A hand-turned collar locks the height of a black loudspeaker stand. It screws on a steel bush with an M30 x 1.5 outside thread, 18 mm long; the thread's lower end is the datum. Below it the bush is 28 mm across and ends in a weld at -12 mm, which should be hidden. Above it sits a nylon collet with a flange of 28 mm diameter, from 23 to 25 mm up, and on that a loose steel ring, 26.5 mm across and 1.5 mm thick. Below the flange the collet is a slit cone, 26.6 mm across at its top, which wedges in a cone in the bush. The collar must press the ring down with up to 0.9 kN, and lift the flange when turned back. A 20 mm tube slides through everything. The stand's head comes down to 59 mm, and fingers need 25 mm beneath it. Hand torque is 2 to 4 N m. Make 20,000 a year; any casting or moulding tool may have only two parts.

I die-cast the collar in zinc, then bore, groove and thread it in one chucking, so that the seat for the ring is square to the thread.

Outside it tapers from 38 to 34 mm over a height of 45 mm, which is also the draft. The skirt reaches 16 mm below the thread and hides the weld. The top ends at 29 mm, so 30 mm stays free for fingers.

From the bottom, the inside has the M30 thread, a 3 mm relief for the threading tool, a 27 mm lip, and a groove 28.6 mm wide and 2.1 mm high. The 28 mm flange snaps past the lip and is lifted by it. The roof is 2.5 mm thick, with a 21 mm hole for the tube, and pushes on the ring.

The outside is smooth and powder coated. Whether every hand can put 2 N m on it must be tested.

CAD program (OpenSCAD, mm):

```openscad
/* Collar. Thread, relief, lip and seat for the thrust ring, and the groove for the collet's flange.

Heights count from the collar's lower rim, 16 mm below the brief's datum. */

$fn = 96;
eps = 0.01;

COLLAR_D = 38;
COLLAR_TOP_D = 34;
COLLAR_H = 45;
COLLAR_ROUND = 2;
COLLAR_WALL = 2.5;
COLLAR_HOLE = 21;
COLLAR_LEAD = 2;
COLLAR_STOCK = 0.3;
CLUTCH_M = 30;
THREAD_FROM = 16;
THREAD_TO = 34;
CLUTCH_MINOR = 28.5;
RELIEF_D = 30.5;
RELIEF_W = 3;
LIP_D = 27;  // the lip under the collet's flange draws it out of the cone
LIP_PLAY = 0.1;
GROOVE_D = 28.6;
FLANGE_T = 2;
RING_T = 1.5;
DRAFT = 1;  // least draft of the casting, in degrees
ROOF_AT = COLLAR_H - COLLAR_WALL;
RING_AT = ROOF_AT - RING_T;
LIP_FROM = THREAD_TO + RELIEF_W;
LIP_TO = RING_AT - FLANGE_T - LIP_PLAY;

function lean(height, angle = DRAFT) = height * tan(angle);

// Points of the arc that rounds corner b between its neighbours a and c
function fillet(a, b, c, r, steps = 24) =
    let (
        u = (a - b) / norm(a - b),
        v = (c - b) / norm(c - b),
        half = acos(u * v) / 2,
        sweep = 180 - 2 * half,
        centre = b + (u + v) / norm(u + v) * r / sin(half),
        from = b + u * r / tan(half) - centre,
        to = b + v * r / tan(half) - centre
    )
    [for (i = [0 : steps])
        centre + (from * sin(sweep * (1 - i / steps)) + to * sin(sweep * i / steps)) / sin(sweep)];

module collar_casting() {
    skirt = COLLAR_D / 2 - COLLAR_WALL;
    step = THREAD_FROM - COLLAR_LEAD;
    bore = CLUTCH_MINOR / 2 - COLLAR_STOCK;
    lip = LIP_D / 2 - COLLAR_STOCK;
    shoulder = LIP_FROM - COLLAR_STOCK;
    roof = ROOF_AT - COLLAR_STOCK;

    lip_start = [lip, shoulder];
    lip_end = [lip - lean(roof - shoulder, 2 * DRAFT), roof];
    hole_start = [COLLAR_HOLE / 2 + lean(COLLAR_WALL, 3 * DRAFT), roof];

    difference() {
        rotate_extrude()
            polygon([
                [0, 0],
                [COLLAR_D / 2, 0],
                each fillet([COLLAR_D / 2, 0], [COLLAR_TOP_D / 2, COLLAR_H], [0, COLLAR_H], COLLAR_ROUND),
                [0, COLLAR_H]
            ]);

        // inside
        rotate_extrude()
            polygon([
                [0, -eps],
                [skirt, -eps],
                [skirt, 0],
                [skirt - lean(step, 2 * DRAFT), step],
                [bore, THREAD_FROM],
                [bore - lean(shoulder - THREAD_FROM), shoulder - COLLAR_STOCK],
                lip_start,
                each fillet(lip_start, lip_end, hole_start, COLLAR_WALL / 5),
                hole_start,
                [COLLAR_HOLE / 2, COLLAR_H],
                [COLLAR_HOLE / 2, COLLAR_H + eps],
                [0, COLLAR_H + eps]
            ]);
    }
}

module collar() {
    difference() {
        collar_casting();

        // diameter, start, end
        for (bore = [
            [CLUTCH_M, -eps, THREAD_TO + eps],
            [RELIEF_D, THREAD_TO, LIP_FROM],
            [LIP_D, LIP_FROM - eps, ROOF_AT],
            [GROOVE_D, LIP_TO, RING_AT]
        ])
            translate([0, 0, bore[1]])
                cylinder(d = bore[0], h = bore[2] - bore[1]);
    }
}

collar();
```
